Floor plate of a roof camera on a toy car, shut in between a plinth and the roof. Datum: front middle of the roof's top; x back, z up, mm.

- Plinth inside: half width 11.9 from x 1.8, 13.9 from x 5.6, 15.9 from x 9.1 to 37.4. Its posts, 4.2 thick, reach the roof at x 3.9, y ±10.7 and x 34.3, y ±12.3.
- Camera board: 26 x 20 x 0.8, centre x 19.3, underside at z 1, stuck to the plate with adhesive film. A heat sink, 20 x 14, hangs from it through a 20.4 x 14.4 roof window.
- The dome's feet lie at z 2.4, from x 9.4 to 27.2 and out to y ±15.4. A push of 50 N comes down through them; the roof is backed from y ±12 outwards.
- A cable drops through the roof at x 34.6, in a slot 5 x 8.4.
- 100,000 a year.

The 50 N push sets the main feature. Two rests stand under the dome's feet at y 12.3 to 13.8, right over the backed part of the roof, so the plate is squeezed and never bent. Each is 17 x 1.5 mm, and together they see 50 / 51 = 1 MPa.

The rest is a flat plate, 1 mm thick, which brings the board to its height. Moulded ABS is cheap at this number and keeps the bare board off the roof. The outline follows the plinth's inside with 0.1 mm of gap and is notched round the four posts. These place the plate, and plinth and roof trap it, so it needs no screws.

Low fences, 1 mm high, hold the board at both sides and at the front, with 0.1 mm of play. The rear stays open for the cable, which leaves through a slot in the edge. A window of 20.4 x 14.4 mm passes the heat sink. The front edge is set back, so the gate's stub clears the plinth.

The model, in OpenSCAD:

```openscad
// Plinth base.

$fn = 96;
eps = 0.01;

BOSS_D = 4.2;
PLINTH = [[0.7, 13], [4.5, 13], [4.5, 15], [8, 15], [8, 17], [38.5, 17]];
PLINTH_T = 1.1;
PLINTH_SCREWS = [for (p = [[3.9, 10.7], [34.3, 12.3]], s = [-1, 1]) [p[0], s * p[1]]];
CAMERA_LEAD_X = 34.6;
DOME_AT = [16.2, 0, 13.6];
DOME_SKIRT = 11.2;
DOME_REST_Y = [12.3, 13.8];
FLANGE_X = [-6.8, 11];
CAMERA_BOARD = [26, 20, 0.8];
CAMERA_BOARD_X = 19.3;
HEAT_SINK = [20, 14, 5];

t = 1;
long = CAMERA_BOARD[0];
wide = CAMERA_BOARD[1];

// A closed outline from its half at +y.
function both_sides(half) = concat(
    [for (p = half) [p[0], -p[1]]],
    [for (i = [len(half) - 1 : -1 : 0]) half[i]]
);

// A rectangle between two x and two y, in either order.
module oblong(x0, x1, y0, y1, radius = 0) {
    offset(r = radius)
        offset(delta = -radius)
            translate([min(x0, x1), min(y0, y1)])
                square([abs(x1 - x0), abs(y1 - y0)]);
}

module around(x, y, long, wide, radius = 0) {
    oblong(x - long / 2, x + long / 2, y - wide / 2, y + wide / 2, radius);
}

module sink_window() {
    around(CAMERA_BOARD_X, 0, HEAT_SINK[0] + 0.4, HEAT_SINK[1] + 0.4, radius = 0.4);
}

module plate_outline() {
    difference() {
        offset(delta = -(PLINTH_T + 0.1))
            polygon(both_sides(PLINTH));
        for (p = PLINTH_SCREWS) {
            out = sign(p[0] - DOME_AT[0]);
            room = BOSS_D / 2 + 0.1;
            oblong(p[0] - out * room, p[0] + out * 5,
                   p[1] - sign(p[1]) * room, 1.5 * p[1], radius = 1);
        }
        oblong(CAMERA_LEAD_X - 2.5, CAMERA_LEAD_X + 5, -4.2, 4.2, radius = 0.8);
        sink_window();
        oblong(0, PLINTH[0][0] + PLINTH_T + 0.6, -20, 20); // room for the gate's vestige
    }
}

module plinth_base() {
    linear_extrude(t)
        plate_outline();

    for (s = [-1, 1]) {
        // under the dome's skirt and flanges
        linear_extrude(DOME_AT[2] - DOME_SKIRT)
            oblong(DOME_AT[0] + FLANGE_X[0] + 0.4, DOME_AT[0] + FLANGE_X[1] - 0.4,
                   s * DOME_REST_Y[0], s * DOME_REST_Y[1]);
        linear_extrude(t + 1)
            oblong(CAMERA_BOARD_X - 8, CAMERA_BOARD_X + 8,
                   s * (wide / 2 + 0.1), s * (wide / 2 + 1.1));
    }
    linear_extrude(t + 1)
        oblong(CAMERA_BOARD_X - long / 2 - 1.1, CAMERA_BOARD_X - long / 2 - 0.1, -5, 5);
}

plinth_base();
```
